Design the plate at the masthead that carries the boat's cameras, 30 a year. Datum: the mast's axis at the top of its cap; y runs aft and x to port.

The cap is 110 mm across, with four M6 threads on a 65 mm square. Four cameras hang below, 52 wide, 50 deep and 8 more for the lens, 70 high with their stubs, and 190 g each, on two M4 screws 24 mm apart across their view. Two look ahead from (±53, -135), one to port from (248, 0), one astern from (0, 120). A 380 g thermal camera stands above on a post, held by one M6 screw at (0, -148). Another plate is fixed 31 mm above the datum and can steady yours with an M6 screw at (200, 0). The forward lenses need shelter from sun and spray at the sides. Waves shake the masthead hard.

One folded plate can hold all five cameras in fixed directions. I use 4 mm 5052-H32, which bends without cracking, cut by laser with every hole in place and then anodised.

The fore part is a hood 230 mm wide. Its sides fold down 82 mm, which is 8 mm past the bottoms of the cameras, and its front edge lies just ahead of the lenses. Each cheek has a 22 mm hole.

A neck 110 mm wide, as wide as the cap, runs aft to 150 mm for the camera that looks astern. An arm 56 mm wide reaches 295 mm to port. Alone it would hold its camera 193 mm out from the neck and tremble. The M6 hole at 200 mm ties it to the plate above and leaves the camera only 48 mm beyond that hole. Inner corners have a 10 mm radius, so that shaking doesn't start cracks there.

CAD program (build123d, mm):

```python
"""Camera deck."""

import math
from build123d import *

CAP_HOLES = (65, 65)
PLATE_T = 4
HOOD_W, HOOD_YS, HOOD_DROP, NECK_W, NECK_END, ARM_W, ARM_END = 230, (-170, -65), 82, 110, 150, 56, 295  # y from the mast
ARM_HANGER = (200, 0)  # an M6 screw through a 27 mm spacer hangs the arm from the plate above
CAMERAS = ((-53, -135, 0), (53, -135, 0), (248, 0, 90), (0, 120, 180))  # x, y and turn of those that hang below this plate
CAMERA_PITCH = 24
HOOD_HOLE, HOOD_HOLE_DROP = 22, 58  # in each cheek
POST_Y = -148
UP = (0, 0, 1)
AFT = (0, 1, 0)
PORT = (1, 0, 0)
CUT = Mode.SUBTRACT
CLEAR = {3: 3.4, 4: 4.5, 5: 5.5, 6: 6.6, 8: 9, 10: 11, 12: 13}


def sin(a):
    return math.sin(math.radians(a))


def cos(a):
    return math.cos(math.radians(a))


def at(point, z=UP, x=None):
    """A place whose z axis points along z."""
    return Location(Plane(origin=point, z_dir=z, x_dir=x))


def grid(size, x=0, y=0):
    """The corners of a rectangle about x, y."""
    return [(x + i * size[0] / 2, y + j * size[1] / 2) for i, j in ((-1, -1), (1, -1), (1, 1), (-1, 1))]


def outline(points, radius=0):
    """A closed polygon as a sketch, with round corners."""
    with BuildSketch() as sketch:
        with BuildLine():
            Polyline(*points, close=True)
        make_face()
        if radius:
            fillet(sketch.vertices(), radius)
    return sketch.sketch


def corners(shape, points):
    """The vertices of a sketch at these points."""
    return [v for v in shape.vertices() if any(math.dist((v.X, v.Y), p) < 0.01 for p in points)]


def bend_section(start, heading, legs, thickness, radius):
    """The side view of a bent strip as a sketch: legs are flat lengths with the bend angles between them, along its middle."""
    with BuildSketch() as sketch:
        with BuildLine():
            point = Vector(*start)
            for k, leg in enumerate(legs):
                way = Vector(cos(heading), sin(heading))
                if k % 2:
                    point, heading = JernArc(point, way, radius + thickness / 2, leg) @ 1, heading + leg
                else:
                    point = Line(point, point + way * leg) @ 1
        trace(line_width=thickness)
    return sketch.sketch


def camera_screws():
    return [(x + s * CAMERA_PITCH / 2 * cos(turn), y + s * CAMERA_PITCH / 2 * sin(turn)) for x, y, turn in CAMERAS for s in (1, -1)]


def camera_deck_plan(half):
    """The flat of the camera deck; its hood reaches half to each side."""
    front, back = HOOD_YS
    neck, arm = NECK_W / 2, ARM_W / 2
    points = [(-half, front), (half, front), (half, back), (neck, back), (neck, -arm), (ARM_END, -arm), (ARM_END, arm), (neck, arm), (neck, NECK_END), (-neck, NECK_END), (-neck, back), (-half, back)]
    with BuildSketch() as plan:
        add(outline(points))
        fillet(corners(plan, points[3:11]), 10)
        for d, places in ((CLEAR[6], [*grid(CAP_HOLES), ARM_HANGER, (0, POST_Y)]), (CLEAR[4], camera_screws())):
            with Locations(*places):
                Circle(d / 2, mode=CUT)
    return plan.sketch


half = HOOD_W / 2 - 2 * PLATE_T
with BuildPart() as deck:
    extrude(camera_deck_plan(half), PLATE_T, dir=UP)
    cheek = extrude(Plane.XZ.offset(-HOOD_YS[0]) * bend_section((half - 1, PLATE_T / 2), 0, (1, -90, HOOD_DROP - 2 * PLATE_T), PLATE_T, PLATE_T), HOOD_YS[1] - HOOD_YS[0], dir=AFT)
    mirror(cheek, Plane.YZ)
    with Locations(at((0, sum(HOOD_YS) / 2, PLATE_T - HOOD_HOLE_DROP), PORT)):
        Hole(HOOD_HOLE / 2)

result = deck.part
```
